A quadcopter's battery stands on a plastic tray with openings in its floor. The pack is a soft pouch type, 38 x 58 mm at its foot, and weighs up to 330 g. It must not rest on hard edges or rattle. Full thrust presses it down with 17 N, and landings add short knocks.

Design the layer between them. The tray's floor measures 39 x 59 mm between upright cheeks, 22 mm high, which must still guide the pack. A strap over the pack pulls it down and has length to spare. The layer stays in the aircraft when packs are changed. 300 a year.

A flat piece of foam does all of this: it bridges the floor's openings, spreads the load, and stays under slight pressure from the strap, so the pack cannot rattle.

It is 36 x 56 mm, 1 mm inside the pack's edge all round and 1.5 mm clear of the cheeks, so it drops in without curling up. Averaged over the pad, the 17 N makes 17 / 2,016 = 0.008 MPa, and more over the bars between the openings. At 3 mm thick it leaves 19 mm of the cheeks' height to guide the pack.

The outline, with 3 mm corners, is cut by laser from sheet, which needs no tool. The pad is bonded to the tray, so it does not come out with the pack.

The part in OpenSCAD (millimetres):

```openscad
// Battery pad.

$fn = 96;

PACK_T = 38;
PACK_W = 58;
PAD_X = PACK_T - 2;
PAD_Y = PACK_W - 2;
PAD_T = 3;
PAD_CORNER = 3;

module rounded_rectangle(x, y, r) {
    offset(r = r)
        square([x - 2 * r, y - 2 * r], center = true);
}

linear_extrude(height = PAD_T)
    rounded_rectangle(PAD_X, PAD_Y, PAD_CORNER);
```
